A pallet truck's battery comes out through the right side of the body. This cover closes the rear part of that opening, and must look and wear like the 8 mm side wall round it.

- Opening, measured from the body's rear face and the ground: from the rear face to 118 mm forward, and from 236 to a deck edge at 653.2.
- The outside lies flush with the wall below.
- Three M6 threads stand behind it, faces 8 mm in from the outside: 18 mm forward at heights 638 and 251, and 90 mm forward at 251.
- Nothing may stick out to catch on pallets.
- One technician takes it off with a hand key.
- 300 needed yearly.

Flush outside, and threads 8 mm behind the surface: an 8 mm plate lies straight on the threaded blocks and needs no spacers or folded rim. I cut it from S235 by laser, 118 mm wide and from 237 to 652 high. That leaves a 1 mm seam to the wall below and 1.2 mm to the deck's edge. With its top at 653 it would have only 0.2 mm there, and the paint on both uses that up: the hatch could jam under the deck.

The three screws are countersunk. An M6 head is 13.4 mm across and sinks about 3.5 mm, so more than half the plate remains under it. Three points seat a plate without rocking, but sunk heads centre themselves: a block that has moved sideways in welding lifts its head by about as much. So the blocks are welded while screwed to a hatch, or to a gauge plate with the same holes. The upper front corner has no screw; at 8 mm the plate is stiff enough to hold it in line.

It weighs about 3 kg, an easy lift for one hand. A single 6 mm hole at height 282 goes through it too.

The part in CadQuery (millimetres):

```python
"""Battery hatch. The right side panel; with it and the hood off, the battery slides out sideways on its shelf"""

import cadquery as cq

CLEAR = {3: 3.4, 4: 4.5, 5: 5.5, 6: 6.6, 8: 9, 10: 11}  # clearance holes
SUNK = 2.24  # head of an ISO 10642 screw, in diameters
SKIRT_T = 8
PANEL_X, PANEL_TOP = -118, 653
PANEL_HOLES = [(-44, 282), (-26, 50), (-190, 50)]
BULKHEAD_T, SHELF_Z = 8, 266
ANCHOR, ANCHOR_H = 20, 30
HATCH_Z = SHELF_Z - ANCHOR_H  # above it the right side panel is the battery's hatch
HATCH_SCREWS = [(-BULKHEAD_T - ANCHOR / 2, PANEL_TOP - ANCHOR_H / 2), *[(x, HATCH_Z + ANCHOR_H / 2) for x in (-BULKHEAD_T - ANCHOR / 2, -90)]]
SEAM = 1

hatch = (
    cq.Workplane("XY", origin=(0, HATCH_Z + SEAM, 0))
    .box(-PANEL_X, PANEL_TOP - HATCH_Z - 2 * SEAM, SKIRT_T, centered=False)  # the upper seam keeps the painted hatch from jamming under the deck
    .faces(">Z")
    .workplane(origin=(0, 0, 0))
    .pushPoints([(-x, z) for x, z in PANEL_HOLES if z > HATCH_Z])
    .hole(6)
    .pushPoints([(-x, z) for x, z in HATCH_SCREWS])
    .cskHole(CLEAR[6], SUNK * 6, 90)
)

result = hatch
```
